At the front of a toy's planetary gearbox, one part gathers the push of three planets and hands it to a plug-in shaft, at 150 rpm and up to 0.142 N m. With the housing's outer face as zero and depth counted inward, the end wall, of polycarbonate, is 1.6 mm thick with an 8.6 mm bearing hole; the shaft, a cross 6.05 mm over its gripping ribs and 1.95 mm thick, reaches 7.2 mm deep, tapering over its last 0.4 mm; a fixed acetal ring offers a 20.2 mm bore from 6.4 to 7.8 mm; and the planets, with 2.6 mm bores 7.5 mm from the axis, run from 8.4 to 10.9 mm and have a moulding scar on the side that faces this part. Children plug the shaft in and out, the inside is greased, and 40,000 are needed a year.

The part runs in two places, the end wall and the ring's bore, so it needs no separate bearing.

- **Disc:** 20 mm across and 1.2 mm thick, centred by the ring with 0.2 mm of play.
- **Planet pins:** three, 2.4 mm thick. A 3.2 mm collar at each root holds the planet 0.5 mm or more off the disc, so its scar can't rub. At stall each pin carries 142/(3 x 7.5) = 6.3 N, which bends it with about 7 MPa at the collar.
- **Hub:** 8.4 mm in the end wall and thicker behind it. The shoulder lies 0.1 mm inside the wall and keeps the part from moving out with the shaft.
- **Socket:** a cross-shaped bore right through, straight over its innermost 2.9 mm and opening outward from there with draft. The shaft ends 0.5 mm short of the disc's inner face and its tapered 0.4 mm doesn't grip, so 2 mm of the straight length hold it.

Acetal slides well on the polycarbonate wall and moulds to size. The ring is acetal too, a pair that wears and squeaks when dry, so the ring's bore must be greased. Hub and socket lie in the cavity, the pins in the core. The gate sits on a 0.5 mm flat of the rim, so its scar stays off the ring.

CAD program (CadQuery, mm):

```python
"""Output carrier. z = 0 lies 6.4 mm inside the housing's outer face, and +z points out of the housing."""

from math import cos, radians, sin, tan
import cadquery as cq

DRAFT = 0.55
SCAR_ROOM = 0.5  # over the scar of a gate
SLOPE = tan(radians(DRAFT))
CROSS_D, CROSS_RIB, CROSS_SEAT = 6, 2, 3
STUD_HOLE_D = 4


def polar(r, angle):
    return r * cos(radians(angle)), r * sin(radians(angle))


def turned(profile):
    """A body of revolution about z from (radius, z) points."""
    return cq.Workplane("XZ").polyline(profile).close().revolve(360, (0, 0), (0, 1))


def cross(diameter, rib, core):
    """The section of the bore for a cross-shaped shaft, with a round core."""
    return (
        cq.Sketch()
        .rect(diameter + 1, rib)
        .rect(rib, diameter + 1)
        .circle(diameter / 2, mode="i")
        .circle(core / 2)
        .clean()
    )


def cross_socket(depth):
    """A bore for a cross axle: a seat that grips from z = 0, then draft to z = depth."""
    more = 2 * SLOPE * (depth - CROSS_SEAT) * 1.1
    sections = [
        cross(CROSS_D + d, CROSS_RIB + d, STUD_HOLE_D + d).moved(cq.Location(cq.Vector(0, 0, z)))
        for z, d in ((0, 0), (CROSS_SEAT, 0), (depth, more))
    ]
    return cq.Workplane("XY").placeSketch(*sections).loft(ruled=True)


WALL = 1.6
FINE_MODULE = 0.5
SOCKET_DEPTH = 7.6  # cut 0.2 deeper, to run right through


def centres(teeth_a, teeth_b, module=FINE_MODULE):
    return module * (teeth_a + teeth_b) / 2


SUN_Z = 16
PLANET_Z = 14
ORBIT = centres(SUN_Z, PLANET_Z)
PLANET_ANGLES = (0, 120, 240)
RING_LAND = 1.4
STAGE_L = 4.6
FIRST_STAGE_Z = -6.4
CARRIER_D = 20
CARRIER_T = 1.2
PLANET_PIN_D = 2.4
PLANET_COLLAR_D = 3.2
OUTPUT_HUB_D = 8.4
CARRIER_FLAT = 0.5  # in the rim: it keeps the gate's scar off the ring's land


def carrier_plate():
    """A disc just under z = 0 with three planet pins below it."""
    r, collar, seat = PLANET_PIN_D / 2, PLANET_COLLAR_D / 2, -0.1 - CARRIER_T - SCAR_ROOM
    plane = cq.Workplane("XY", origin=(0, 0, -0.1))
    flat = plane.center(-CARRIER_D / 2, 0).rect(2 * CARRIER_FLAT, CARRIER_D).extrude(-CARRIER_T)
    body = plane.circle(CARRIER_D / 2).extrude(-CARRIER_T).cut(flat)
    pin = turned([
        (0, -1),
        (collar, -1),
        (collar, seat),
        (r, seat),
        (r, 0.6 - STAGE_L),
        (r - 0.3, 0.3 - STAGE_L),
        (0, 0.3 - STAGE_L),
    ])
    for a in PLANET_ANGLES:
        body = body.union(pin.translate((*polar(ORBIT, a), 0)))
    return body


def make_output_carrier():
    hub, top = OUTPUT_HUB_D / 2, -FIRST_STAGE_Z - 0.2
    boss = turned([
        (0, -0.5),
        (hub + 1, -0.5),
        (hub + 0.9, top - WALL + 0.1),
        (hub, top - WALL + 0.1),
        (hub, top),
        (0, top),
    ])
    socket = cross_socket(SOCKET_DEPTH + 0.2).translate((0, 0, -RING_LAND))
    return carrier_plate().union(boss).cut(socket)


result = make_output_carrier()
```
